- Job: the top of a loose-standing robot stand. The robot's foot is bolted to it, and it rests on four bars.
- Datum: centre of the top face, x forward, y left.
- Foot: four M16 × 40 screws on a 280 mm square, their heads bearing 16 mm above the top face. Two 12 × 30 mm dowels at (108, 146) and (−108, −146), half their length in the foot.
- Bars below: each 260 × 160 mm, centred at (±345, ±285), with tapped M12 holes at x = ±340, y = ±235 and ±335. The screws come from above.
- Load: a 150 kg robot, 1,500 N m about the vertical and 1,700 N m tipping.
- Indoors, on a workshop or fair floor.
- 300 a year.

The plate has to bridge the 430 mm between the bars and give the M16 screws enough thread. S235 plate 25 mm thick does both: the screws reach 40 − 16 = 24 mm into it. If half the 1,700 N m goes to each side, the section through two anchor holes sees 850,000 / (698 × 25² / 6) = 12 MPa.

The outline is 750 by 730 mm. Its long edges end flush with the bars, and at least 30 mm remain from the M12 screws' centres to the edge. It is plasma cut, and one jig places all holes, because the dowels and anchors must agree with any foot. The dowel holes are blind and reamed 16 mm deep, which leaves 1 mm under a 30 mm dowel that stands half out. The bar holes are 13.5 mm clearance holes. A second set lies at x = ±245. The plate is painted.

CAD program (FreeCAD, mm):

```python
"""Stand plate. The origin is the centre of its underside, so the brief's datum, the top face, lies at z = 25."""

import FreeCAD as App
import Part
from FreeCAD import Vector

BAR_AT = (345, 285)
PLATE, PLATE_T = (750, 730), 25
STAND_PAIR = 100  # screws across a bar
STAND_ROWS = (245, 340, 445)  # spare holes, plate to bar, bar to pad
FOOT_BOLTS = 280

CLEAR = {3: 3.4, 4: 4.5, 5: 5.5, 6: 6.6, 8: 9, 10: 11, 12: 13.5, 16: 18}
POINT = 0.3  # height of a drill's point for each millimetre of its diameter


def through(spots, d):
    """Cutters for holes through the plate."""
    return [Part.makeCylinder(d / 2, PLATE_T, Vector(x, y, 0)) for x, y in spots]


def reamed(spots, d, depth):
    """Cutters for blind reamed holes in the top face."""
    drill = d - 0.2
    drilled = depth + 1.5  # depth of the drill's full diameter
    point = POINT * drill
    hole = Part.makeCylinder(d / 2, depth, Vector(0, 0, -depth)).multiFuse([
        Part.makeCylinder(drill / 2, drilled - depth, Vector(0, 0, -drilled)),
        Part.makeCone(0, drill / 2, point, Vector(0, 0, -drilled - point)),
    ])
    return [hole.translated(Vector(x, y, PLATE_T)) for x, y in spots]


def corners(x, y):
    return [(a * x / 2, b * y / 2) for a in (-1, 1) for b in (-1, 1)]


DOWELS = {4: 10, 6: 16, 8: 20, 12: 30}  # ISO 2338, diameter and length: half of each lies in either part


def stand_spots(x):
    return [(a * x, b * BAR_AT[1] + c * STAND_PAIR / 2) for a in (-1, 1) for b in (-1, 1) for c in (-1, 1)]


ANCHORS, FOOT_PINS = corners(FOOT_BOLTS, FOOT_BOLTS), [(108, 146), (-108, -146)]
PLATE_HOLES = {
    "bar": through(stand_spots(STAND_ROWS[1]), CLEAR[12]),
    "spare": through(stand_spots(STAND_ROWS[0]), CLEAR[12]),
    "anchor": through(ANCHORS, 16),
    "pins": reamed(FOOT_PINS, 12, DOWELS[12] / 2 + 1)}
corner = 3

piece = Part.makeBox(*PLATE, PLATE_T, Vector(-PLATE[0] / 2, -PLATE[1] / 2, 0))
upright = [e for e in piece.Edges if abs(e.CenterOfMass.z - PLATE_T / 2) < 1e-6]
piece = piece.makeFillet(corner, upright)
piece = piece.cut([hole for holes in PLATE_HOLES.values() for hole in holes])

result = piece
Part.show(result)
```
